- This part carries a servo motor on its machine and holds the front bearing and shaft seal.
- Datum: mounting face; distances run back into the motor.
- Machine: 80 mm register, pilot 3 mm high; four M6 on a 100 mm circle; flange 90 mm square. Only the pilot may stand proud.
- Bearing: 40 mm outside, 12 mm wide, front face at 6 mm. A ring clamps it from behind with three M3 screws on a 47 mm circle, heads in front on 1 mm sealing washers.
- Lip seal: 15 × 30 × 7 mm, ahead of the bearing.
- Frame: end face at 10 mm, 81 mm bore, M4 threads at (-26, 39.7) mm from the shaft's axis, seen from the machine, and every 90°; corner lanes 12 mm wide for the M6 bolts.
- The winding fills the space outside 55.8 mm diameter from 15.7 mm back.
- Bearing load: 426 N radial, 197 N axial. Motor torque: 8 N m.
- Coolant splash; the frame joint must be IP67.
- 12,000 a year.

Seats on both sides, ears, ribs and pockets in one piece at 12,000 a year call for an A380 die casting, turned where it locates something.

The bearing bore is 11.85 mm deep, so the 12 mm ring stands 0.15 mm proud. A ring may be 0.12 mm narrower, which leaves 0.03 mm; with the depth held to 11.85 +0/-0.05 mm the clamp ring always bears on it. Its hub and screw bosses stay inside the winding.

The M4 heads are 4 mm high and sit in notches 5 mm deep, below the mounting face. The M3 heads lie in the pilot's hollow: spot faces at 2 mm back put their tops 1 mm below the pilot's rim. Six ribs of 2.5 mm stiffen the web between them.

The ears are 7.5 mm thick. Behind them the outline takes up the frame's corner lanes.

The rear spigot is 80.97 mm, 5 mm long, with a groove for a 1.5 mm O-ring; 1.15 mm of room squeezes the cord by 23 %. Pockets in the back keep the walls even for casting.

The part in build123d (millimetres):

```python
"""Front bracket: z = 0 on the mounting face, +Z toward the machine; distances back into the motor are negative z."""

import math
from build123d import *

FLANGE, FLANGE_CORNER_D, EAR_T = 90, 118, 7.5
PILOT_D, PILOT_H = 80, 3  # h7
BOLT_CIRCLE, BOLT_HOLE = 100, 6.6  # for four M6 bolts
FRONT_T = 10
FRAME_Z = -FRONT_T
BODY_CORNER_D = 106
GROOVE_R, GROOVE_FLARE = 6, 32  # corner grooves that clear the mounting bolts
DRAFT, CORE_DRAFT, CAST_R, ROOT_R = 1.5, 3, 1, 0.6
STOCK, PARTING_STOCK = 0.5, 0.8  # machining stock; the gate is turned off with that of the parting face
WEB_T, RIB_T = 3.5, 2.5
LEAD_IN, SPIGOT_PLAY = 0.5, 0.03
FRONT_SPIGOT_D = 81
SPIGOT_L = 5
SPIGOT_WALL = 3.5
GLAND_DEPTH = 1.15
GLAND_W = 2
GLAND_AT = 1.2
CLEAR = {3: 3.4, 4: 4.5}
BRACKET_SCREW_AT = (-26, 39.7)
NOTCH_X, NOTCH_W, NOTCH_R, NOTCH_DEPTH = -25.5, 11, 4.5, 5
FRONT_POCKETS, POCKET_DEPTH = [((22.5, 39.4), 12.5, 4.6, -20), ((-16.6, 41), 3.8, 3.2, 10)], 7.5  # middle, length, width, slant
FRONT_BEARING = (17, 40, 12, 24.4)
FRONT_BEARING_Z = -6
SEAL_D = 30
SEAL_SEAT_L = 7.3
SEAL_STOP_D = 27
SEAL_HUB_D, FRONT_HUB_D, FRONT_WEB_Z = 38, 47, -1
RETAINER_D = 53
RETAINER_BORE = 35
RETAINER_CIRCLE = 47
RETAINER_BOSS_D = 6.5
RETAINER_Z = FRONT_BEARING_Z - FRONT_BEARING[2]
FRONT_HUB_Z = RETAINER_Z + 0.15  # short of the bearing, so that the retainer clamps the narrowest ring too
BONDED_T = 1
SPOT_FACE_D = 8


def lean(height, angle=DRAFT):
    """What a drafted wall leans in over its height."""
    return height * math.tan(math.radians(angle))


def polar(radius, angle):
    return radius * math.cos(math.radians(angle)), radius * math.sin(math.radians(angle))


def pinwheel(point):
    x, y = point
    return [(x, y), (-y, x), (-x, -y), (y, -x)]


BOLT_HOLES = pinwheel(polar(BOLT_CIRCLE / 2, 45))
RETAINER_HOLES = [polar(RETAINER_CIRCLE / 2, 30 + 120 * k) for k in range(3)]


def half_section(points, rounded=()):
    """The half section through (diameter, z) points; the corners whose numbers are listed get the casting radius."""
    with BuildSketch(Plane.XZ) as section:
        with BuildLine():
            Polyline(*[(d / 2, z) for d, z in points], close=True)
        make_face()
        if rounded:
            fillet([section.vertices().sort_by_distance((points[k][0] / 2, points[k][1], 0))[0] for k in rounded], CAST_R)
    return section.sketch


def turned_off(contour):
    """The half section of what an outside cut takes: all that lies beyond the contour."""
    (d0, z0), (_, z1) = contour[0], contour[-1]
    free = z0 + math.copysign(2, z0 - z1)
    return half_section([(d0, free), *contour, (2 * FLANGE, z1), (2 * FLANGE, free)])


def bored_out(contour):
    """The half section of what a boring cut takes: all that lies within the contour."""
    return half_section([(0, contour[0][1]), *contour, (0, contour[-1][1])])


def outline(flats, corner_d, z, grow=0, grooves=False, corner_r=0):
    """A housing's outline at height z: a square whose corners are cut by a circle."""
    with BuildSketch(Plane.XY.offset(z)) as shape:
        Rectangle(flats + 2 * grow, flats + 2 * grow)
        Circle(corner_d / 2 + grow, mode=Mode.INTERSECT)
        if corner_r:
            fillet(shape.vertices(), corner_r)
        if grooves:
            add(groove_outlines(GROOVE_R - grow), mode=Mode.SUBTRACT)
    return shape.sketch


def groove_outlines(radius):
    x, y = polar(radius, 90 + GROOVE_FLARE)
    dx, dy = polar(3 * GROOVE_R, GROOVE_FLARE)
    with BuildSketch() as groove:
        with BuildLine():
            ThreePointArc((x, y), (-radius, 0), (x, -y))
            Polyline((x, -y), (x + dx, -y - dy), (x + dx, y + dy), (x, y))
        make_face()
    with BuildSketch() as grooves:
        with PolarLocations(BOLT_CIRCLE / 2, 4, 45):
            add(groove.sketch)
    return grooves.sketch


def spigot_contour(d, root, way, length=SPIGOT_L):
    """A spigot that stands on the face at z = root and points up (way 1) or down (-1), from its rim to that face."""
    tip, size = root + way * length, d - SPIGOT_PLAY
    return [(d - 2 * SPIGOT_WALL - 2, tip), (size - 2 * LEAD_IN, tip), (size, tip - way * LEAD_IN), (size, root), (BODY_CORNER_D + 4, root)]


def gland(d, root, way):
    """The O-ring groove in such a spigot: its diameter and its two flanks."""
    return d - 2 * GLAND_DEPTH, root + way * GLAND_AT, root + way * (GLAND_AT + GLAND_W)


def groove_section(d, z0, z1, to):
    return half_section([(d, z0), (to, z0), (to, z1), (d, z1)])


def roots(part, z, d0, d1):
    """The edges at level z between two diameters: here, where the body meets the back of the ears."""
    return [edge for edge in part.edges().filter_by(Plane.XY) if abs((p := edge @ 0.5).Z - z) < 0.01 and d0 < 2 * math.hypot(p.X, p.Y) < d1]


def ribs(d0, d1, z, height):
    """Six radial ribs between two diameters, with draft and a radius at the root; they rise from z, or hang from it if height is negative."""
    way, half = math.copysign(1, height), RIB_T / 2
    side = [(half + 2 * ROOT_R, -way * STOCK), (half + 2 * ROOT_R, 0), (half, 0), (half - lean(abs(height), CORE_DRAFT), height)]
    with BuildPart() as rib:
        with BuildSketch(Plane.YZ.offset(d0 / 2)) as section:
            with BuildLine():
                Polyline(*side, *[(-y, h) for y, h in side[::-1]], close=True)
            make_face()
            fillet([v for v in section.vertices() if abs(abs(v.X) - half) < 0.001], ROOT_R)
        extrude(amount=(d1 - d0) / 2, dir=(1, 0, 0))
    return [Pos(0, 0, z) * Rot(0, 0, 60 * k) * rib.part for k in range(6)]


def discs(points, d, z):
    with BuildSketch(Plane.XY.offset(z)) as spots:
        with Locations(*points):
            Circle(d / 2)
    return spots.sketch


PILOT_CUT = [(PILOT_D - 10, PILOT_H), (PILOT_D - 2 * LEAD_IN, PILOT_H), (PILOT_D, PILOT_H - LEAD_IN), (PILOT_D, 0), (FLANGE_CORNER_D + 4, 0)]
SEAL_CUT = [(SEAL_HUB_D + 2, PILOT_H), (SEAL_D + 2 * LEAD_IN, PILOT_H), (SEAL_D, PILOT_H - 2 * LEAD_IN), (SEAL_D, PILOT_H - SEAL_SEAT_L), (SEAL_STOP_D - 1, PILOT_H - SEAL_SEAT_L)]
FRONT_SPIGOT_CUT = spigot_contour(FRONT_SPIGOT_D, FRAME_Z, -1)
FRONT_GLAND = gland(FRONT_SPIGOT_D, FRAME_Z, -1)
FRONT_SEAT_CUT = [(RETAINER_D + 3, FRONT_HUB_Z), (FRONT_BEARING[1] + 2 * LEAD_IN, FRONT_HUB_Z), (FRONT_BEARING[1], FRONT_HUB_Z + LEAD_IN),
                  (FRONT_BEARING[1], FRONT_BEARING_Z), (RETAINER_BORE, FRONT_BEARING_Z), (RETAINER_BORE, FRONT_BEARING_Z + STOCK), (SEAL_STOP_D - 1, FRONT_BEARING_Z + STOCK)]
FRONT_LIP_Z = FRONT_BEARING_Z - STOCK


def bracket_notches():
    """What sinks the bracket's screws below the mounting face."""
    with BuildPart() as notches:
        with BuildSketch(Plane.XY.offset(-NOTCH_DEPTH)):
            for k, middle in enumerate(pinwheel((NOTCH_X, BRACKET_SCREW_AT[1] + NOTCH_R))):
                with Locations(middle):
                    RectangleRounded(NOTCH_W, 4 * NOTCH_R, NOTCH_R, rotation=90 * k)
        extrude(amount=NOTCH_DEPTH + PARTING_STOCK, taper=-CORE_DRAFT)
        fillet(notches.edges().group_by(Axis.Z)[0], ROOT_R)
    return notches.part


def bracket_pockets(z):
    """Pockets under the frame's end keep the walls even"""
    with BuildPart() as pockets:
        with BuildSketch(Plane.XY.offset(z)):
            for k in range(4):
                for middle, length, width, slant in FRONT_POCKETS:
                    with Locations(pinwheel(middle)[k]):
                        SlotOverall(length, width, rotation=90 * k + slant)
        extrude(amount=POCKET_DEPTH, taper=CORE_DRAFT)
        fillet(pockets.edges().group_by(Axis.Z)[-1], ROOT_R)
    return pockets.part


def front_bracket_casting():
    top, back, hub_end, web = PILOT_H + STOCK, FRAME_Z - STOCK, FRONT_HUB_Z - STOCK, FRONT_WEB_Z - WEB_T
    tip, pilot, spigot, rim = back - SPIGOT_L, PILOT_D + 2 * STOCK, FRONT_SPIGOT_D + 2 * STOCK, FRONT_SPIGOT_D - 2 * SPIGOT_WALL
    seal, seat, stop = SEAL_D - 2 * STOCK, FRONT_BEARING[1] - STOCK, PILOT_H - SEAL_SEAT_L + STOCK
    with BuildPart() as casting:
        extrude(outline(FLANGE, FLANGE_CORNER_D, PARTING_STOCK, lean(PARTING_STOCK)), amount=EAR_T + PARTING_STOCK, dir=(0, 0, -1), taper=DRAFT)
        extrude(outline(FLANGE, BODY_CORNER_D, -EAR_T, -lean(EAR_T), grooves=True), amount=-back - EAR_T, dir=(0, 0, -1), taper=DRAFT)
        fillet(roots(casting, -EAR_T, PILOT_D, BODY_CORNER_D - 1), CAST_R)
        Cylinder(PILOT_D / 2 - 1, 2 * FRONT_T + 4, mode=Mode.SUBTRACT)
        revolve(half_section([
            (seal, top), (SEAL_HUB_D, top), (SEAL_HUB_D + 0.5, FRONT_WEB_Z), (rim - 0.5, FRONT_WEB_Z), (rim, top), (pilot, top), (pilot + 0.2, PARTING_STOCK),
            (pilot + 3, PARTING_STOCK), (spigot + 2.5, back), (spigot + 0.3, back), (spigot, tip), (rim + 1, tip), (rim, web), (FRONT_HUB_D + 1.4, web), (FRONT_HUB_D, hub_end),
            (seat, hub_end), (seat - 1, FRONT_LIP_Z), (SEAL_STOP_D, FRONT_LIP_Z), (SEAL_STOP_D + 0.3, stop), (seal - 0.7, stop)], rounded=(2, 3, 6, 9, 12, 13, 16)), Axis.Z)
        # ribs in the pilot's hollow, and bosses for the retainer's screws
        add(ribs(SEAL_HUB_D - 2, rim + 2, FRONT_WEB_Z, PILOT_H - FRONT_WEB_Z - 1))
        extrude(discs(RETAINER_HOLES, RETAINER_BOSS_D + 2 * lean(web - hub_end), web), amount=web - hub_end, dir=(0, 0, -1), taper=DRAFT)
        add(bracket_notches(), mode=Mode.SUBTRACT)
        add(bracket_pockets(back), mode=Mode.SUBTRACT)
    return casting.part


with BuildPart() as bracket:
    add(front_bracket_casting())
    for section in (turned_off(PILOT_CUT), turned_off(FRONT_SPIGOT_CUT), groove_section(*FRONT_GLAND, FLANGE),
                    bored_out([(SEAL_HUB_D + 2, PILOT_H + 1), *SEAL_CUT]), bored_out([(RETAINER_D + 3, RETAINER_Z - 1), *FRONT_SEAT_CUT])):
        revolve(section, Axis.Z, mode=Mode.SUBTRACT)
    extrude(discs(RETAINER_HOLES, SPOT_FACE_D, FRONT_WEB_Z - BONDED_T), amount=PILOT_H, mode=Mode.SUBTRACT)
    for points, d in ((BOLT_HOLES, BOLT_HOLE), (pinwheel(BRACKET_SCREW_AT), CLEAR[4]), (RETAINER_HOLES, CLEAR[3])):
        with Locations(*points):
            Hole(d / 2)

result = bracket.part
```
